- Gives an M6 thread on 3 mm steel sheet, in places where no spanner reaches behind.
- Used in a forklift's cabinet and battery case, for an electrical mounting plate, a shelf, a lid and two power connectors.
- Datum: the face that the screw enters.
- The screws reach 8 to 9.5 mm past that face.
- Closest pair: two threads 21 mm apart, both with room for a weld all round.
- Nearest sheet edge: 12 mm from the thread's axis.
- Where it stands between sheet and mounted unit, all bosses of that unit must be equally high.
- Highest steady load: a quarter of the 100 kg that the battery case's shelf weighs with its four batteries, plus vibration.
- 640 a year.

Three millimetres of sheet hold only three turns of an M6 thread. The screws offer 8 to 9.5 mm, so I make the boss 10 mm long. The longest screw still ends inside it, and the shortest engages 8 mm, or 1.3 times its diameter.

The diameter is 16 mm. Two bosses at 21 mm spacing then have 5 mm between them for the weld, and the nearest sheet edge is 4 mm away. A larger one would close those gaps; this one still leaves 5 mm of wall round the thread.

It is turned from S235 bar, which welds to the sheet without preheating. Turning and parting off give every boss the same length, so a unit that rests on several of them sits flat. The thread goes right through and can be cleaned with a tap after painting. A 0.5 mm chamfer breaks the edge at the end that is not welded.

The model, in CadQuery:

```python
"""Screw boss. Its welded end is z = 0: the screws of shelf and lid enter there, through the sheet; those of plate and connectors enter at the chamfered end."""

import cadquery as cq

BOSS_D, BOSS_L = 16, 10  # welded on where sheet is too thin for a thread and no spanner reaches a nut

boss = (
    cq.Workplane("XY")
    .circle(BOSS_D / 2)
    .extrude(BOSS_L)
    .faces(">Z")
    .edges()
    .chamfer(0.5)
    .faces(">Z")
    .workplane(origin=(0, 0, BOSS_L))
    .hole(6)
)

result = boss
```
